Two of these lie side by side and form the clamping table of a small CNC router, 360 mm wide and 750 mm long in all. Datum: the piece's centre line, and one end.
- On top: M6 T-nuts for 10 mm slots, on lines at ±22.5 and ±67.5 mm.
- Below, at each end: a 15 mm frame plate with M6 screws coming up at ±45 mm, into T-nuts.
- Below, along the outer side: a frame beam, centred 67.5 mm from the centre line. It takes M4 screws from above at 187.5, 375 and 562.5 mm from the end.
- A ball nut passes 1.5 mm under the table along the inner edge, and its screw's bearing housing, with its cap, stands 0.5 mm under the last 50 mm at one end, so nothing may hang down there.

The table carries 150 N of work and 100 N of cutting force, among chips and dust. Clamping nuts must slide the full length. We build 40 machines a year, so 80 pieces.

A stock table profile in 6063 already has slots at the 45 mm pitch asked for, and 80 lengths a year would not repay a die of our own. The piece is a sawn length, 180 x 22.5 mm in section, with three drilled holes.

Four slots open upward and three downward, staggered by half a pitch, so the deep slots do not lie back to back. The lower ones at ±45 mm take the frame's nuts. Each slot is 15.5 mm deep in all, with lips 6 mm thick, and leaves a 7 mm floor. The long edges have shallower slots.

The M4 screws to the beam go through the floor of the outer top slot. Their holes are countersunk there, with the rim cleared where the cone runs out into the round floor. The heads then lie below the path of the clamping nuts, and the table's top stays whole.

The model, in CadQuery:

```python
"""Bed profile."""

import cadquery as cq

CLEARANCE = {3: 3.4, 4: 4.5, 5: 5.5, 6: 6.6, 8: 9}  # ISO 273 medium
LEAD_IN = 0.5
BED_W, BED_L, BED_T, SLOT_PITCH = 360, 750, 22.5, 45
SLOT_NECK, SLOT_LIP, SLOT_W, SLOT_DEPTH = 10, 6, 20, 15.5  # the 10 mm T-slot of the 45 series
EDGE_NECK, EDGE_LIP, EDGE_W, EDGE_DEPTH = 9, 2.5, 15, 9
SIDE = 45
SIDE_X = (BED_W - SIDE) / 2
BED_TIE_Y = [BED_L * k / 4 for k in (1, 2, 3)]  # screws tie the table to the frame beam, so that the two give together under load


def table_slot():
    """A T-slot of the bed, open at the top face, reaching down."""
    return (
        cq.Workplane("XZ", origin=(0, 0, BED_T / 2))
        .moveTo(SLOT_W / 2, -SLOT_LIP - 1.5)
        .lineTo(SLOT_W / 2, -SLOT_LIP)
        .lineTo(SLOT_NECK / 2, -SLOT_LIP)
        .lineTo(SLOT_NECK / 2, 0)
        .lineTo(-SLOT_NECK / 2, 0)
        .lineTo(-SLOT_NECK / 2, -SLOT_LIP)
        .lineTo(-SLOT_W / 2, -SLOT_LIP)
        .lineTo(-SLOT_W / 2, -SLOT_LIP - 1.5)
        .threePointArc((0, -SLOT_DEPTH), (SLOT_W / 2, -SLOT_LIP - 1.5))
        .close()
        .extrude(-BED_L)
    )


def edge_slot(side):
    """The slot in one long edge of the bed; side is 1 or -1."""
    neck = cq.Workplane("XZ").center(side * BED_W / 4, 0).rect(2 * EDGE_LIP, EDGE_NECK).extrude(-BED_L)
    return (
        cq.Workplane("XZ")
        .center(side * (BED_W / 4 - (EDGE_LIP + EDGE_DEPTH) / 2), 0)
        .rect(EDGE_DEPTH - EDGE_LIP, EDGE_W)
        .extrude(-BED_L)
        .edges("|Y")
        .fillet(2.5)
        .union(neck)
    )


bed = cq.Workplane("XZ").rect(BED_W / 2, BED_T).extrude(-BED_L).edges("|Y").fillet(1)

top_slot = table_slot()
for k in (-1.5, -0.5, 0.5, 1.5):
    bed = bed.cut(top_slot.translate((k * SLOT_PITCH, 0, 0)))

bottom_slot = top_slot.rotate((0, 0, 0), (0, 1, 0), 180)
for k in (-1, 0, 1):
    bed = bed.cut(bottom_slot.translate((k * SLOT_PITCH, 0, 0)))

for side in (1, -1):
    bed = bed.cut(edge_slot(side))

# tie screws, in the floor of the outer slot
tie_screws = [(BED_W / 4 - SIDE_X, y) for y in BED_TIE_Y]
rim = round(2.24 * 4, 2) / 2
bed = (
    bed.copyWorkplane(cq.Workplane("XY", origin=(0, 0, BED_T / 2 - SLOT_DEPTH + LEAD_IN)))
    .pushPoints(tie_screws)
    .cskHole(CLEARANCE[4], 2 * (rim + LEAD_IN), 90)
    .pushPoints(tie_screws)  # the countersink runs out in the slot's round floor
    .circle(rim + LEAD_IN)
    .cutBlind(SLOT_LIP)
)

result = bed
```
